A robot's gripper swings each finger on a crank, and a second member of the same length must keep the finger parallel while it opens. Both ends turn on 6 mm pins, 72 apart: one through the gripper's body, 28.2 thick there, the other through the finger, 28 thick; the crank, 16 thick and 12 wide, has its body pin 8 further forward and 15 further inward. The member swings from 14° inward to 56° outward past the body, whose outer edge runs rearward 7.5 from the pin, and it may not stand out beyond the body's overall 36 thickness. The body steps out to that thickness 13 behind this member's pin and, on a slant, 15 inward of it. At the drive's peak, a wide-open grip by the fingertips, 80 from the crank's pin, loads it with up to 5.9 kN, often in mud and among wires that could snag; 80 are needed a year.

The crank already fills the middle, so this link goes round the outside. It is a channel whose two flanges straddle body and finger, which holds each pin at both ends and laps over the crank's outer edge by at least 5, so a wire lying across the gripper cannot get between them. On each side of the crank a slot of 6.3 stays open toward the jaws, and a thin wire's end can still slip in there: open and close the first gripper among loose wires before more are made.

The inside is 28.6 wide and the outside 36, flush with the body, which leaves flanges of 3.7. At 5.9 kN the pins press on them by 5,900 / (2 × 3.7 × 6) = 133 MPa, so 6061 is enough. The flanges reach 16 mm inward from the pin line, over the crank's outer part. Behind the body's pin they end in a radius of 12, which clears the body's step by 1.

A 3 mm back joins them. It starts 10 mm beyond the body's pin, because at 56° the body's outer edge swings through that place. It ends 8 mm before the finger's pin and has a small window.

A folded sheet would need its pin holes lined up after bending. Milled from the solid, both pairs are reamed straight through in one go, and both flanges get the crank's own 72 between their holes, as the parallel motion needs.

CAD program (build123d, mm):

```python
"""Gripper link. A channel that straddles body and finger, and laps over the crank; y points to its back."""

import math
from build123d import *

LINK_T = 16
LINK_PLAY = 0.2
CHEEK_T = 6
GRIPPER_H = 36
LINK_GAP, LINK_BACK, LINK_WEB, LINK_REACH, LINK_WINDOW = LINK_T + LINK_PLAY + 2 * CHEEK_T + 0.4, (9, 12), (10, 64), 16, (15, 23)  # a channel: its inside, its back's faces and ends, how far its flanges reach inward from the pins, its back's window
LINK_L = 72
CZ = Vector(0, 0, 1)
HIGH = (Align.CENTER, Align.CENTER, Align.MAX)


def level(points, z, at=(0, 0)):
    return [(at[0] + x, at[1] + y, z) for x, y in points]


def outline(corners):
    """A flat shape from corners (x, y) or (x, y, radius)."""
    spots, legs = [Vector(*c[:2]) for c in corners], []
    for k, (corner, p) in enumerate(zip(corners, spots)):
        back, on = (spots[k - 1] - p).normalized(), (spots[(k + 1) % len(spots)] - p).normalized()
        radius, half = corner[2] if len(corner) > 2 else 0, math.acos(back.dot(on)) / 2
        legs.append([p + back * radius / math.tan(half), p + (back + on).normalized() * radius * (1 / math.sin(half) - 1), p + on * radius / math.tan(half)] if radius else [p])
    edges = []
    for leg, following in zip(legs, legs[1:] + legs[:1]):
        edges += [Edge.make_three_point_arc(*leg)] if len(leg) > 1 else []
        edges += [Edge.make_line(leg[-1], following[0])] if (leg[-1] - following[0]).length > 1e-6 else []
    face = Face(Wire(edges))
    return face if face.normal_at().Z > 0 else -face


def oblong(x0, x1, y0, y1, radius=0):
    return outline([(x0, y0, radius), (x1, y0, radius), (x1, y1, radius), (x0, y1, radius)])


def raise_up(shape, z0, z1, mode=Mode.ADD, plane=Plane.XY):
    extrude(plane.offset(z0) * shape, z1 - z0, dir=plane.z_dir, mode=mode)


def pocket(shape, z0, z1, plane=Plane.XY):
    raise_up(shape, z0, z1, Mode.SUBTRACT, plane)


def mouths(points, into):
    return [Location(Plane(p, z_dir=-into)) for p in points]


def drill(points, into, diameter, depth):
    with Locations(*mouths(points, into)):
        Cylinder(diameter / 2, depth, align=HIGH, mode=Mode.SUBTRACT)


(inner, outer), half = LINK_BACK, LINK_GAP / 2
with BuildPart() as link:
    raise_up(outline([(-outer, outer, outer), (-outer, -7, 10), (10, -LINK_REACH, 10), (LINK_L + outer, -LINK_REACH, 14), (LINK_L + outer, outer, outer)]), -GRIPPER_H / 2, GRIPPER_H / 2)
    pocket(oblong(-2 * outer, LINK_L + 2 * outer, -2 * LINK_REACH, inner), -half, half)
    for x0, x1 in ((-2 * outer, LINK_WEB[0]), (LINK_WEB[1], LINK_L + 2 * outer)):
        pocket(oblong(x0, x1, -half, half, 3.2), -outer, 0, Plane.XZ)
    pocket(oblong(*LINK_WINDOW, -9, 9, 3.2), -outer, 0, Plane.XZ)
    drill(level([(0, 0), (LINK_L, 0)], GRIPPER_H / 2), -CZ, 6.05, GRIPPER_H)

result = link.part
```
